We need the piece that turns the arm through a right angle between its elbow joint and its forearm. Take as datum the point where the joint's axis (z) crosses the forearm's axis (x).

The joint's flange meets it at z = 61.2, where the housing is 116 mm across. The forearm meets it at x = 67.8, where it is 96 mm across. Each neighbour brings a pilot 5 mm long, of 72.56 mm at the joint and 51.16 mm at the forearm. Each also brings two 4 mm dowels, 3 mm proud, 60° either side of +y, at radius 40 and 29.3.

V-clamps close both seams, each with two M5 screws tightened to 4 N m. They need a lip 2.4 mm thick at its edge with a 15° back flank: 92 mm across over an 87 mm neck at the joint, 71.6 over 65.6 at the forearm. The shoulders lie 6.5 mm behind the faces.

A cable bundle about 4 mm thick passes through. The worst moment is 180 N m. Expect splashes. The bend is earthed through its seams alone, so their faces must be bare metal. 4,000 a year.

The bend has to be hollow for the cables, and light, because the shoulder lifts it. I let round sections swing from 116 mm down to 96 mm about the throat, with a 4 mm wall.

That makes the inside 108 mm wide behind a 72.6 mm opening, and 88 mm behind 51.2 mm. No solid core could be drawn out of it, so it is sand-cast in A356 round a sand core that is broken out afterwards. The end walls are 5 mm thick and carry the flanges.

Both flanges are turned: pilot bore, face, lip and neck. The dowels enter radial slots 4.06 mm wide and 3.5 mm deep. They set the angle but leave the centring to the pilot. They must not carry the torque: 180 N m at radius 40 is 4,500 N, over 400 MPa on the slot of whichever dowel bears first.

Friction in the clamped seam carries it. Each screw pulls about 4 kN, and with a friction of 0.15 the 15° flanks turn that into π × 4 / tan 23.5° = 29 kN on the joint's face. At a mean radius of 41 mm the face holds about 180 N m, and the clamp's flanks hold about 200 more.

The smaller neck is a ring 65.6 mm outside and 51.2 mm inside. Its section modulus is about 17,400 mm³, so 180 N m gives 10 MPa. The weakest place is the 5 mm end wall round it, which bends between the neck, at radius 32.8, and the skin, at radius 44. It sees about 60 MPa if the skin holds its rim rigidly, and 6 × 180,000 × 11.2 / (π × 44 × 32.8 × 5²) = 107 MPa if the rim can tilt freely. A356 yields at about 165 MPa in the T6 temper, so the castings must be heat-treated to T6. A 0.5 mm chamfer breaks the edge between each turned shoulder and the cast skin. Powder coating protects the outside, except the turned flanges, which stay bare.

CAD program (CadQuery, mm):

```python
"""Elbow bend."""

import math
import cadquery as cq

ELBOW_OFFSET = 131.2  # upper tube back to the forearm's axis
LEAD_IN = 0.4
EDGE_BREAK = 0.5  # of cut edges that a hand meets
LARGE = dict(r=58, face=70, port=61.3)  # housing radius; the output face and the port's end
WIDE_BAND = 13
BIG_SEAM = dict(r=LARGE["r"], lip_r=46, neck_r=43.5, pilot_r=36.3, dowel_r=40)
ELBOW_SEAM = dict(r=48, lip_r=35.8, neck_r=32.8, pilot_r=25.6, dowel_r=29.3)
LIP_T, FLANK = 2.4, 15  # V-flange: thickness at its tip, flank angle
DOWELS_AT = (30, 150)
DOWEL_PROUD = 3
DOWEL_SLOT = dict(w=4.06, travel=0.6, depth=DOWEL_PROUD + 0.5)
SEAM_X = LARGE["port"] + WIDE_BAND / 2  # face of a large side port, and of the elbow bend's
ELBOW_FACE = ELBOW_OFFSET - LARGE["face"]
ELBOW_WALL, ELBOW_END_WALL = 4, 5


def tan(degrees):
    return math.tan(math.radians(degrees))


def turned(profile, frame):
    """A profile of (r, z) corners, revolved about the frame's z axis."""
    ring = cq.Workplane("XZ").polyline(profile).close().revolve(360, (0, 0, 0), (0, 1, 0))
    return cq.Workplane(obj=ring.val().moved(frame))


def v_flange(seam):
    """From the seam's face over the lip and neck to the shoulder."""
    lip_r, neck_r = seam["lip_r"], seam["neck_r"]
    root = LIP_T + (lip_r - neck_r) * tan(FLANK)
    return [(lip_r - LEAD_IN, 0), (lip_r, -LEAD_IN), (lip_r, -LIP_T), (neck_r, -root), (neck_r, -WIDE_BAND / 2)]


def dowel_places(seam, frame):
    return [
        frame * cq.Location((0, 0, 0), (0, 0, 1), angle) * cq.Location((seam["dowel_r"], 0, 0))
        for angle in DOWELS_AT
    ]


def dowel_slots(body, seam, frame):
    """Radial slots for the neighbour's dowels, so that the pilot alone centres the seam."""
    length, width = DOWEL_SLOT["travel"] + DOWEL_SLOT["w"], DOWEL_SLOT["w"]
    for at in dowel_places(seam, frame):
        plane = cq.Plane(at)
        slot = cq.Workplane(plane).slot2D(length, width).extrude(-DOWEL_SLOT["depth"])
        lead_in = (
            cq.Workplane(plane)
            .slot2D(length + 2 * LEAD_IN, width + 2 * LEAD_IN)
            .workplane(offset=-LEAD_IN)
            .slot2D(length, width)
            .loft()
        )
        body = body.cut(slot).cut(lead_in)
    return body


def elbow_body(wall=0, end_wall=0):
    """The bend: round sections fanned about its throat, from the elbow joint's radius down to the forearm flare's."""
    rise, run, steps = ELBOW_FACE - WIDE_BAND / 2, LARGE["port"], 8
    sections = []
    for step in range(steps + 1):
        turn = math.radians(90 * step / steps)
        sin, cos = math.sin(turn), math.cos(turn)
        r = LARGE["r"] + (ELBOW_SEAM["r"] - LARGE["r"]) * sin ** 2
        throat = cq.Vector(run - (run - LARGE["r"]) * cos, 0, rise - (rise - ELBOW_SEAM["r"]) * sin)
        plane = cq.Plane(throat - cq.Vector(cos, 0, sin) * r, (cos, 0, sin), (sin, 0, -cos))
        sections.append(cq.Workplane(plane).circle(r - wall).val())
    bend = cq.Workplane(obj=cq.Solid.makeLoft(sections))
    if end_wall:
        size = 200
        corner = (run - end_wall - size, -size / 2, rise - end_wall - size)
        bend = bend.intersect(cq.Workplane("XY", origin=corner).box(size, size, size, centered=False))
    return bend


ELBOW_ENDS = [
    (BIG_SEAM, cq.Location((0, 0, ELBOW_FACE))),
    (ELBOW_SEAM, cq.Location((SEAM_X, 0, 0), (0, 1, 0), 90)),  # lays z along x
]
ELBOW_NECK = WIDE_BAND / 2 + ELBOW_END_WALL


def elbow_bore(seam):
    pilot_r = seam["pilot_r"]
    return [(pilot_r + LEAD_IN, 0), (pilot_r, -LEAD_IN), (pilot_r, -ELBOW_NECK - 1)]


def elbow_edge(seam):
    """The chamfer between a turned shoulder and the cast skin, run out into the air."""
    shoulder, run_out = -WIDE_BAND / 2, 0.5
    return [(seam["r"] - EDGE_BREAK, shoulder), (seam["r"] + run_out, shoulder - EDGE_BREAK - run_out)]


outside, room = elbow_body(), elbow_body(ELBOW_WALL, ELBOW_END_WALL)
bend = outside.cut(room)
for seam, frame in ELBOW_ENDS:
    bend = bend.union(turned([(0, 0), *v_flange(seam), (0, -WIDE_BAND / 2)], frame))
    bend = bend.cut(turned([(0, 0), *elbow_bore(seam), (0, -ELBOW_NECK - 1)], frame))
    bend = bend.cut(turned([*elbow_edge(seam), (seam["r"], 0)], frame))
    bend = dowel_slots(bend, seam, frame)

result = bend
```
